- Permanent pivot between a swinging arm and a bracket in a table's lift hinge.
- Stack, from the bracket's face outward: a wave washer (0.5 mm thick, 1.6 mm high when free), a nylon washer of 1.6 mm, and an arm of 3 mm. The wave washer is to work at a height of 0.9 mm. Both washers have 8.4 mm bores.
- The arm has a reamed 8 mm hole; the bracket is 2 mm steel with a 6.2 mm hole.
- The arm swings 84 degrees, greased, with no side play that can be felt and little tilt.
- Radial load: 460 N, in the middle of the arm's thickness.
- Room: 5 mm beyond the arm, where a gas spring passes; 8 mm behind the bracket.
- It is never taken apart. 160,000 a year.

The arm must turn freely although the joint is riveted tight, so the clamping and the bearing need separate diameters. A shoulder does that. Setting the 6 mm tail clamps only the bracket, between the shoulder and an 8.5 mm set head.

The shoulder's length is the sum of the stack: 0.9 + 1.6 + 3 = 5.5 mm. The wave washer then has 0.4 mm left before it goes solid, which absorbs the scatter in the parts and still presses the arm against the head. The shoulder is 7.9 mm thick, which leaves 0.1 mm of play in the arm.

The load acts 4 mm from the bracket. That bends the tail with 460 x 4 = 1,840 Nmm, or about 87 MPa, which is low for C10C steel. The part is cold headed and zinc plated. Its head is 13 mm wide and 2.5 mm high, with a rounded rim, and stays 2.5 mm clear of the spring.

The model, in CadQuery:

```python
"""Pivot rivet."""

import cadquery as cq

SHEET = 2
STAND_OFF = 8
ARM_T = 3
PIVOT_HOLE, PIVOT_PLAY, RIVET_HEAD, RIVET_HEAD_H, RIVET_ROUND = 8, 0.1, 13, 2.5, 2
PIVOT_D = PIVOT_HOLE - PIVOT_PLAY
TAIL_D = 6
SET_D = 8.5
SET_H = 1.5
WASHER_T = 1.6
WAVE_GAP = 0.9
WEB_IN = STAND_OFF + SHEET  # faces of a hinge, from its wall
ARM_IN = WEB_IN + WAVE_GAP + WASHER_T
SHOULDER = ARM_IN + ARM_T - WEB_IN


def tail(grip, riveted):
    """A shank through the sheet under z = 0: with its set head, or with the plain length that forms it."""
    end_d, end_h = (SET_D, SET_H) if riveted else (TAIL_D, SET_H * (SET_D / TAIL_D) ** 2)
    return (
        cq.Workplane("XY", origin=(0, 0, -grip - end_h))
        .circle(end_d / 2)
        .extrude(end_h)
        .faces(">Z")
        .workplane()
        .circle(TAIL_D / 2)
        .extrude(grip)
    )


riveted = True

result = (
    tail(SHEET, riveted)
    .faces(">Z")
    .workplane()
    .circle(PIVOT_D / 2)
    .extrude(SHOULDER)
    .faces(">Z")
    .workplane()
    .circle(RIVET_HEAD / 2)
    .extrude(RIVET_HEAD_H)
    .faces(">Z")
    .edges()
    .fillet(RIVET_ROUND)
)
```
